Design the piece that clamps a brush's filaments and fits inside its aluminium holder. We need 60,000 a year for indoor cabinets.

The filaments are 0.2 mm nylon, folded round a 2 mm steel wire. The fold is three layers, 0.54 mm thick when loose; its two halves leave together as six rows, 1.05 mm when loose. Wire length is 354 mm. Filaments fill the middle 349 mm, and the wire is bare at both ends.

Measure the holder from the middle of its seat, the floor of a channel 5.3 mm wide, 6.5 mm deep and 355 mm long. Bristles point away from the seat. Your piece slides in endwise past lips 3.4 mm apart, 4.8 mm from the seat. The lips are then pressed in over the last 12 mm of each end, and stay as they were between. Where pressed, their faces converge at 20 degrees each, from 3.7 mm apart at 3.5 mm to 2.7 mm at 4.8 mm; over the last 1.5 mm of each end they close to 2.2 mm.

Filaments and wire must stay put under 20 N on a 12 mm width towards the tips, or 20 N lengthwise.

A pull should tighten the clamp, so I use a trough whose walls converge towards the bristles. Galvanised DX51D strip, 0.75 mm thick, is rolled open, filled, then closed 20 degrees per side, matching the holder's lips.

Closing squeezes the fold from 0.54 to 0.46 mm and the six rows to 0.92 mm at the neck. The 2 mm wire can't pass. Under 20 N each wall takes 20 / (2 sin 20°) = 29 N. That puts up to 58 N·mm on the bend; over 12 mm the stress is 58 / (12 x 0.75²/6) = 52 MPa, low for mild steel.

The section is 4.7 mm wide and 5.5 mm high, so it slides into the channel but can't pull out between the lips. Main bends have 1.1 mm inside radius.

At each end the section narrows over 1.5 mm and stays pinched for 1 mm. It bites 0.04 mm into the bare wire and shuts to 0.1 mm, so no filament escapes. The narrowing also gives the closed lips a shoulder to stop against.

CAD program (FreeCAD, mm):

```python
"""Backing channel.

The origin is on the wire's axis at mid-length, 2.21 mm from the holder's seat.
X runs lengthwise, the seat lies towards +Y and the bristles point to -Y.
"""

import FreeCAD as App
import Part
from FreeCAD import Vector
from math import cos, radians, sin

LENGTH = 355
BITE = 0.04  # of the pinched ends into the wire
STRIP = 0.75
BACKING_SET_BACK = 0.5  # keeps its sheared ends inside the holder
BEND_R = 1.1
CLOSE = 20  # degrees that each wall is closed on the fill, after springback
SQUEEZE = 0.15  # share of its thickness that the fill loses between the wire and the closed backing
PINCH = 13  # degrees at the two ends, which are pressed round the bare wire and shut to less than a filament
PINCH_R = 0.7
PINCH_LENGTH = 1
PINCH_RUN_OUT = 1.5
WIRE_D = 2  # wider than the closed neck
BRISTLE_D = 0.2  # diameter of one filament
LAYERS = 3  # of filament round the wire; each gives two rows of bristles
ROW_PITCH = 0.17  # before the squeeze, where each row nests in the next
BACKING_LENGTH = LENGTH - 2 * BACKING_SET_BACK
FILL_LENGTH = BACKING_LENGTH - 2 * (PINCH_LENGTH + PINCH_RUN_OUT)
FOLD = (1 - SQUEEZE) * (BRISTLE_D + (LAYERS - 1) * ROW_PITCH)  # thickness of the squeezed fill
FOLD_R = WIRE_D / 2 + FOLD  # from the wire's axis to the backing's base, and to each of its walls


def wall_height(y, close, distance):
    """Height at y of a wall that is closed by an angle, and passes the wire's axis at a distance."""
    return (distance + y * sin(radians(close))) / cos(radians(close))


def half_base(close, radius, distance):
    """Half the flat base of a trough whose base and walls all pass the wire's axis at one distance."""
    return wall_height(distance - radius, close, distance - radius)


def to_wall(close, radius, base):
    """Length of strip from the middle of the base to the foot of a wall."""
    return base + radians(90 + close) * (radius + STRIP / 2)


HALF_BASE = half_base(CLOSE, BEND_R, FOLD_R)
CLOSED = (CLOSE, BEND_R, HALF_BASE, FOLD_R)
PINCHED = (PINCH, PINCH_R, half_base(PINCH, PINCH_R, WIRE_D / 2 - BITE), WIRE_D / 2 - BITE)
HALF_STRIP = to_wall(CLOSE, BEND_R, HALF_BASE) + (HALF_BASE + BEND_R * cos(radians(CLOSE)) - FOLD) / sin(radians(CLOSE))


def skin_points(skin, close, radius, base, distance):
    """Start, middle and end of a bend, then the tip of its wall, on one skin of the strip."""
    bend = [
        (
            distance - radius + (radius + skin) * cos(radians(angle)),
            base + (radius + skin) * sin(radians(angle)),
        )
        for angle in (0, (90 + close) / 2, 90 + close)
    ]
    wall = HALF_STRIP - to_wall(close, radius, base)
    y, z = bend[-1]
    return bend + [(y - wall * cos(radians(close)), z - wall * sin(radians(close)))]


def backing_section(x, state):
    inner = [Vector(x, y, z) for y, z in skin_points(0, *state)]
    outer = [Vector(x, y, z) for y, z in skin_points(STRIP, *state)]
    inner_low = [Vector(x, p.y, -p.z) for p in inner]
    outer_low = [Vector(x, p.y, -p.z) for p in outer]
    edges = [
        Part.LineSegment(inner_low[0], inner[0]),
        Part.Arc(inner[0], inner[1], inner[2]),
        Part.LineSegment(inner[2], inner[3]),
        Part.LineSegment(inner[3], outer[3]),
        Part.LineSegment(outer[3], outer[2]),
        Part.Arc(outer[2], outer[1], outer[0]),
        Part.LineSegment(outer[0], outer_low[0]),
        Part.Arc(outer_low[0], outer_low[1], outer_low[2]),
        Part.LineSegment(outer_low[2], outer_low[3]),
        Part.LineSegment(outer_low[3], inner_low[3]),
        Part.LineSegment(inner_low[3], inner_low[2]),
        Part.Arc(inner_low[2], inner_low[1], inner_low[0]),
    ]
    return Part.Wire([edge.toShape() for edge in edges])


middle = CLOSED
ends = PINCHED

end = [(FILL_LENGTH / 2, middle), (FILL_LENGTH / 2 + PINCH_RUN_OUT, ends), (BACKING_LENGTH / 2, ends)]
sections = [backing_section(x, state) for x, state in sorted(end + [(-x, state) for x, state in end])]
backing = Part.makeLoft(sections, True, True)

result = backing
Part.show(result)
```
